Inside a robot's wrist this part carries motion from a belt pulley to a mitre gear, at up to 3,750 rpm and 0.9 N m. Taking the mitre gear's shoulder as zero and z toward the pulley, ball bearings of 10 x 22 x 6 sit at z = 0 to 6 and 24 to 30, a lip seal of 10 x 18 x 6 runs at z = 15.5 to 21.5 and keeps the gear's grease from the belt, and the pulley's shoulder lies at z = 36. The gear with its shim and the pulley both have 8 mm bores, 11.5 mm long, for 2 x 2 x 8 keys, and are held from their ends; seal and outer bearing are renewed from the pulley side, and 300 are needed a year.

Torque is small: at 8 mm diameter, 16 × 900 / (π × 8³) = 9 MPa in shear, before the key pocket and end thread are taken off. The seal decides the material, since its lip would wear a groove in soft steel. C45 can be induction hardened just there, to 52 HRC, and plunge ground so that no spiral pumps grease out.

I turn it in two chuckings, 58 mm long. The middle is one 10 mm journal for both bearings and the seal, so a single grinding pass does all three. It ends at a 13 mm collar, with a relief 0.2 mm deep where the wheel runs out. The collar fills z = 30 to 36: the outer bearing rests on one side and the pulley on the other. Because it is on the pulley side, the shaft draws out that way.

Both ends are 8 mm stubs, 11 mm long, with a key pocket and an M3 thread. They are 0.5 mm shorter than the bores, so the end screws clamp gear and pulley.

The model, in build123d:

```python
"""J6 shaft."""

import math
from collections import namedtuple
from build123d import *

FIT = 0.04  # clearance of spigots, off the shaft; keyed hubs have half of it
LEAD_IN = 0.4  # chamfer of seats and spigots
PITCH = {3: 0.5, 4: 0.7, 5: 0.8, 6: 1, 8: 1.25, 10: 1.5, 12: 1.75, 16: 1.5, 20: 1.5, 25: 1.5}  # M16 to M25: cable glands, EN 60423
KEY = {8: (2, 8), 11: (4, 8), 19: (6, 16)}  # DIN 6885 A: width and length by shaft
FOREARM_FLOOR = 50
X, Y, Z = Vector(1, 0, 0), Vector(0, 1, 0), Vector(0, 0, 1)
SIDE = Plane((0, 0, 0), x_dir=X, z_dir=-Y)  # sketches in x and z


def at(x, y, z, out=Z, across=None):
    """A place whose z points out and whose x points across."""
    return Plane((x, y, z), x_dir=across or (Y if abs(out.X) > 0.5 else X), z_dir=out).location


def oblong(x0, x1, y0, y1, radius=0):
    """The corners of a rectangle, for outline."""
    return [(x, y, radius) if radius else (x, y) for x, y in ((x0, y0), (x1, y0), (x1, y1), (x0, y1))]


Holes = namedtuple("Holes", "places d depth kind pitch", defaults=[0])  # each place lies in the mouth, z out of the metal


def tapped(places, d, depth, through=False, pitch=None):
    return Holes(places, d, depth, "tapped through" if through else "tapped", pitch or PITCH[d])


Motor = namedtuple("Motor", "flange corner plate spigot circle body cap cap_length shaft collar shoulder shaft_length rotor stack")
WRIST_MOTOR = Motor(40, 54, 7, 30, 46, 78, 38, 22, 8, 11, 11, 22, 18, 38)  # J5, J6: 100 W, 0.32 N m
MITRE_BACK = 25
OVER = Rot(180, 0, 0)
SHAFT_BEARING = (10, 22, 6)
TRUNNION_FACE = 30
TRUNNION_END = 25
TRUNNION_START = MITRE_BACK - TRUNNION_FACE
PULLEY_SEAT = FOREARM_FLOOR + WRIST_MOTOR.shoulder
HUB_SEAT = WRIST_MOTOR.shaft_length - WRIST_MOTOR.shoulder  # length of the small keyed shaft ends
SHAFT_SPAN, SHAFT_COLLAR = PULLEY_SEAT - MITRE_BACK, 13  # the J6 shaft from shoulder to shoulder


def outline(points, plane=Plane.XY):
    """A face from corners (x, y), or (x, y, radius) where they are rounded."""
    spots, bends = [Vector(p[0], p[1]) for p in points], []
    for k, (spot, point) in enumerate(zip(spots, points)):
        back, on = (spots[k - 1] - spot).normalized(), (spots[(k + 1) % len(spots)] - spot).normalized()
        if len(point) > 2:
            half = math.radians(back.get_angle(on)) / 2
            reach = point[2] / math.tan(half)
            bends.append((spot + back * reach, spot + (back + on).normalized() * (point[2] / math.sin(half) - point[2]), spot + on * reach))
        else:
            bends.append((spot,))
    edges = []
    for bend, following in zip(bends, bends[1:] + bends[:1]):
        if len(bend) > 1:
            edges.append(Edge.make_three_point_arc(*bend))
        if (following[0] - bend[-1]).length > 1e-5:
            edges.append(Edge.make_line(bend[-1], following[0]))
    face = Face(Wire(edges))
    return plane * (face if face.normal_at().Z > 0 else Face(Wire([edge.reversed() for edge in reversed(edges)])))


def spun(profile, place=Location()):
    """A body of revolution about the z of place, from corners (r, z)."""
    return Solid.revolve(outline(profile, SIDE), 360, Axis.Z).moved(place)


def cut(*sets):
    """Cuts sets of holes in the piece that is being built."""
    tools = []
    for holes in sets:
        r, depth = holes.d / 2, holes.depth
        if holes.kind == "tapped":
            core, tip = r - holes.pitch / 2, depth + 2 * holes.pitch
            profile = [(0, 0), (r, 0), (r, -depth), (core, -depth), (core, -tip), (0, -tip - core * math.tan(math.radians(20)))]
        elif holes.kind == "seat":
            profile = [(0, 0), (r + LEAD_IN, 0), (r, -LEAD_IN), (r, -depth), (0, -depth)]
        else:
            profile = oblong(0, r, -depth, 0)
        tool = spun(profile)
        tools += [tool.moved(place) for place in holes.places]
    if tools:
        add(tools, mode=Mode.SUBTRACT)


def chamfered(points, size=LEAD_IN):
    """A profile whose corners marked "c" are chamfered."""
    out = []
    for k, point in enumerate(points):
        here = Vector(*point[:2])
        if point[2:] == ("c",):
            out += [tuple(here + (Vector(*points[n % len(points)][:2]) - here).normalized() * size)[:2] for n in (k - 1, k + 1)]
        else:
            out.append(point)
    return out


def turn(profile):
    """Revolves a profile (r, z) about z in the piece that is being built."""
    revolve(outline(chamfered(profile), SIDE), Axis.Z)


def key_floor(shaft):
    return shaft / 2 - {2: 1.2, 4: 2.5, 6: 3.5}[KEY[shaft][0]]


def key_outline(shaft, middle):
    width, length = KEY[shaft]
    return outline(oblong(-width / 2, width / 2, -length / 2, length / 2, width / 2), Plane(middle * at(key_floor(shaft), 0, 0, X)))


def end_thread(shaft, end):
    return tapped([end], 6, 16) if shaft > 11 else tapped([end], 3, 7.5)


def shaft_end(shaft, length, shoulder):
    """Key pocket and end thread of a shaft end that stands on that shoulder."""
    extrude(key_outline(shaft, shoulder * Pos(0, 0, length / 2)), shaft / 2, mode=Mode.SUBTRACT)
    cut(end_thread(shaft, shoulder * Pos(0, 0, length)))


RELIEF_WIDTH = 1.6
RELIEF_DEPTH = 0.2


def relief_groove(d, z):
    add(spun(oblong(d / 2 - RELIEF_DEPTH, d / 2 + 1, z, z + RELIEF_WIDTH)), mode=Mode.SUBTRACT)


STUB, BEARING_SPAN = (WRIST_MOTOR.shaft - FIT / 2) / 2, TRUNNION_END - TRUNNION_START
SHAFT_PROFILE = [(0, -HUB_SEAT), (STUB, -HUB_SEAT, "c"), (STUB, 0), (SHAFT_BEARING[0] / 2, 0, "c"), (SHAFT_BEARING[0] / 2, BEARING_SPAN), (SHAFT_COLLAR / 2, BEARING_SPAN),
                 (SHAFT_COLLAR / 2, SHAFT_SPAN), (STUB, SHAFT_SPAN), (STUB, SHAFT_SPAN + HUB_SEAT, "c"), (0, SHAFT_SPAN + HUB_SEAT)]
SHAFT_SHOULDERS = [OVER, Pos(0, 0, SHAFT_SPAN)]

with BuildPart() as part:
    turn(SHAFT_PROFILE)
    relief_groove(SHAFT_BEARING[0], BEARING_SPAN - RELIEF_WIDTH)
    for shoulder in SHAFT_SHOULDERS:
        shaft_end(WRIST_MOTOR.shaft, HUB_SEAT, shoulder)

result = part.part
```
